Levelling rods in an arm trainer end in ball-jointed eyes, each clamped on an M12 bolt. Something must keep the eye a fixed distance from what it is bolted against.

- Gap to fill: 6 mm, between the flat of the eye's ball and a steel or aluminium plate, or a nut.
- The ball is 16 mm wide, with flats of 15.4 mm diameter.
- The eye's housing is 12 mm wide and 32 mm across. Its mouth round the ball is 18.8 mm, and it must be free to tilt.
- Clamping force: 10 kN.
- Indoor air; 100 a year.

A plain turned ring does this, parted off from free-cutting steel bar and zinc plated. At a hundred a year an automatic bar lathe needs no special tool, and the length, which is the size that matters most, comes from a single parting cut.

The length is 6 mm. The bore is 12.5 mm, so it slips over the M12 bolt even when that stands a little askew. The outside is 18 mm: larger than the ball's 15.4 mm flat, so the flat is fully backed, but smaller than the 18.8 mm mouth of the housing, so the eye can tilt more than 10 degrees before it touches the ring.

Under 10 kN the ring sees 10,000 / 132 mm² = 76 MPa. At the ball's flat only 64 mm² touch, which gives about 157 MPa, still no trouble for this steel. It has no chamfers and no front or back, so it can't be fitted wrongly.

The part in CadQuery (millimetres):

```python
"""Short spacer."""

import cadquery as cq

SPACER_D = 18
ROD_SPACER = 6
CLEAR = {3: 3.4, 4: 4.5, 5: 5.5, 6: 6.6, 8: 9, 12: 12.5}

result = (
    cq.Workplane("XY")
    .circle(SPACER_D / 2)
    .circle(CLEAR[12] / 2)
    .extrude(ROD_SPACER)
)
```
